Inside the fuselage a floor carries the tank and batteries and ties five frames together. x forward, y left from mid-aircraft; underside at z 311. The hull leaves ±92 at x 458, ±69 at x 518.

Frames, 4 thick, rise from x 420, 208, −24, −200, −384 on 20 mm tabs at y ±52. The one at 208 also has a web that stands through the floor's left edge, in to y 85.

On top: tank 246×156, 3.6 kg, at (12, 0), in a drip tray 260×166 that also reaches under the pump and has a drain 20 across at (124, 70); batteries 190×153, 3.9 kg, at (400, 0); fuse 64×30 at (88, 106); contactor 56×36 at (−72, 108); pump 108×44 at (143, −109). Straps 20 wide cross at x −85, 62, 322. A wall's 100 mm tab enters at x −126; stops peg in at x 162 and 293, y ±20, each with an M4 screw at y 0.

Below, boxes 56×96 inside at x 247, 15, −419, −520 need access; a 128×122 plate lifts out at x −290. Upright 3 mm webs, glued under the floor, carry its load to the frames: at y ±55 to 58 from x −654 to −384, −20 to 208 and 212 to 420, and at y ±43 to 46 from x 424 forward.

Landing: 7 g. Petrol drips. 60 a year.

The floor mostly locates other things, so I want a light flat sheet that glues well and takes many accurate slots. That is 3 mm plywood, cut by laser and sealed with fuel-proof varnish.

The main panel is 176 mm wide and tapers to 128 at the nose, where the hull closes in. Fuse, contactor and pump reach past that edge, so each gets a shelf of its own, and so do the tank straps. This saves widening the whole panel.

Frame slots are 4.2 × 20.2 mm, 0.1 mm of play a side, so the frames find their places before the glue sets. Strap slots are 23 × 4 mm. Over the boxes the openings match their 56 × 96 mm mouths. The one at x −290 is 134 × 128 mm and lets the plate through with 3 mm all round.

Between these, round-cornered openings take out wood that carries little. The one at x 460 also bares the front webs from x 432 to 488. There the floor's sides, at least 28 mm wide, bridge 56 mm under the batteries: at 7 g each carries 40 N and bends at 7 MPa, and plywood takes several times that along its grain.

CAD program (CadQuery, mm):

```python
"""Deck. x and y are the brief's; z = 0 is the underside, which lies at z 311 in the aircraft."""

import math
import cadquery as cq

PLY = 3
FRAME_PLY = 4
TAB_PLAY = 0.1
FRAME_X = {"Nose frame": 420, "Front leg frame": 208, "Spar frame": -24, "Bay frame": -200, "Rear leg frame": -384}
DECK_TAB = 20
DECK_TAB_Y = 52
DECK_HALF, DECK_AFT, DECK_FRONT, DECK_NOSE = 88, -614, 518, (60, 24)
DECK_OPENINGS = [(-163, 46), (-72, 76), (98, 68), (189, 24), (372, 68), (460, 56)]  # x, length
DECK_SLOTS = [(-428, 60), (-286, 140), (-160, 40), (2, 34), (260, 76), (378, 60)]  # along both edges; x, length
RAIL_Y = 52
GIMBAL_X = -290
BUFFER_X = 55
PAYLOAD = (2 * BUFFER_X + 18, 2 * RAIL_Y + 18)
BLOCK = (70, 110)  # leg blocks, cargo block and switch box
CARGO_X = FRAME_X["Spar frame"] + FRAME_PLY + BLOCK[0] / 2
SWITCH_X = -520
TANK = (246, 156, 122)
TANK_X = 12
PACK, PACK_X, PACKS_W = (190, 76, 65), 400, 152.4
CUSHION_FIT = 12
STOP_FIT = 15  # ahead of the tank, so that its stop goes in by hand: the two cushions take a tank 4 shorter or 11 longer than drawn
STOP = (24, 60, 34)
STOP_PEG = 6
STOP_PEG_Y = 20
TANK_WALL_TAB = 100
TANK_WALL_X = TANK_X - TANK[0] / 2 - CUSHION_FIT - PLY
TRAY = (TANK[0] + 14, TANK[1] + 10, 8)
SUMP_AT = (124, 70)
SUMP_D = 20
PUMP = (108, 44, 28)
PUMP_AT = (143, -109)
FUSE, FUSE_AT = (64, 30, 22), (88, 106)
CONTACTOR, CONTACTOR_AT = (56, 36, 38), (-72, 108)
STRAP_W = 20
PACK_STRAP_X, TANK_STRAPS = 322, (-85, 62)
PACK_PLUG = (44, 23, 30)
PACK_PLUG_Y = 104
SOCKET_WEB_Y = PACK_PLUG_Y - PACK_PLUG[1] + 4
LEG_X = (247, -419)
SIDES = (1, -1)  # left, right


def window(points, width, high, radius=0):
    body = cq.Workplane("XY").pushPoints(points).rect(width, high).extrude(PLY)
    return body.edges("|Z").fillet(radius) if radius else body


def holes(points, d):
    return cq.Workplane("XY").pushPoints(points).circle(d / 2).extrude(PLY)


def stop_places():
    """x on the deck, under each stop's screw."""
    return [TANK_X + TANK[0] / 2 + STOP_FIT + STOP[0] / 2, PACK_X - PACK[0] / 2 - STOP[0] / 2]


def strap_slots(xs, width):
    """Either side of a load that a strap goes round."""
    return window([(x, side * (width / 2 + 1.9)) for x in xs for side in SIDES], STRAP_W + 3, 4, 1)


def make_deck():
    half = [(DECK_AFT, DECK_HALF), (DECK_FRONT - DECK_NOSE[0], DECK_HALF), (DECK_FRONT, DECK_HALF - DECK_NOSE[1])]
    deck = (
        cq.Workplane("XY")
        .polyline(half + [(x, -y) for x, y in half[::-1]])
        .close()
        .extrude(PLY)
        .edges("|Z")
        .fillet(8)
    )
    for (x, y), size in ((FUSE_AT, FUSE), (CONTACTOR_AT, CONTACTOR), (PUMP_AT, PUMP)):  # shelves
        deck = deck.union(window([(x, y - math.copysign(10, y))], size[0], size[1] + 20, 8))
    deck = deck.union(window([(x, 0) for x in TANK_STRAPS], STRAP_W + 23, TRAY[1] + 26, 8))

    frame_tabs = [(x + FRAME_PLY / 2, side * DECK_TAB_Y) for x in FRAME_X.values() for side in SIDES]
    deck = (
        deck.cut(window(frame_tabs, FRAME_PLY + 2 * TAB_PLAY, DECK_TAB + 2 * TAB_PLAY))
        .cut(strap_slots(TANK_STRAPS, TRAY[1]))
        .cut(strap_slots([PACK_STRAP_X], PACKS_W))
        .cut(holes([SUMP_AT], SUMP_D + 1))
        .cut(window([(FRAME_X["Front leg frame"] + FRAME_PLY / 2, DECK_HALF)], FRAME_PLY + 2 * TAB_PLAY, 2 * (DECK_HALF - SOCKET_WEB_Y + 0.5)))
        .cut(window([(TANK_WALL_X + PLY / 2, 0)], PLY + 2 * TAB_PLAY, TANK_WALL_TAB + 2 * TAB_PLAY))
        .cut(holes([(x, 0) for x in stop_places()], 4.5))
        .cut(holes([(x, side * STOP_PEG_Y) for x in stop_places() for side in SIDES], STOP_PEG + 0.3))
        .cut(window([(GIMBAL_X, 0)], PAYLOAD[0] + 6, PAYLOAD[1] + 6, 10))  # the payload plate lifts out through this
        .cut(window([(x, 0) for x in (*LEG_X, CARGO_X, SWITCH_X)], BLOCK[0] - 14, BLOCK[1] - 14, 6))
    )
    for x, length in DECK_OPENINGS:
        deck = deck.cut(window([(x, 0)], length, BLOCK[1] - 14, 10))
    for x, length in DECK_SLOTS:
        deck = deck.cut(window([(x, side * (DECK_HALF - 14)) for side in SIDES], length, 12, 5))
    return deck.cut(window([(PUMP_AT[0], PUMP_AT[1] + 8)], PUMP[0] - 30, PUMP[1] - 10, 10))


result = make_deck()
```
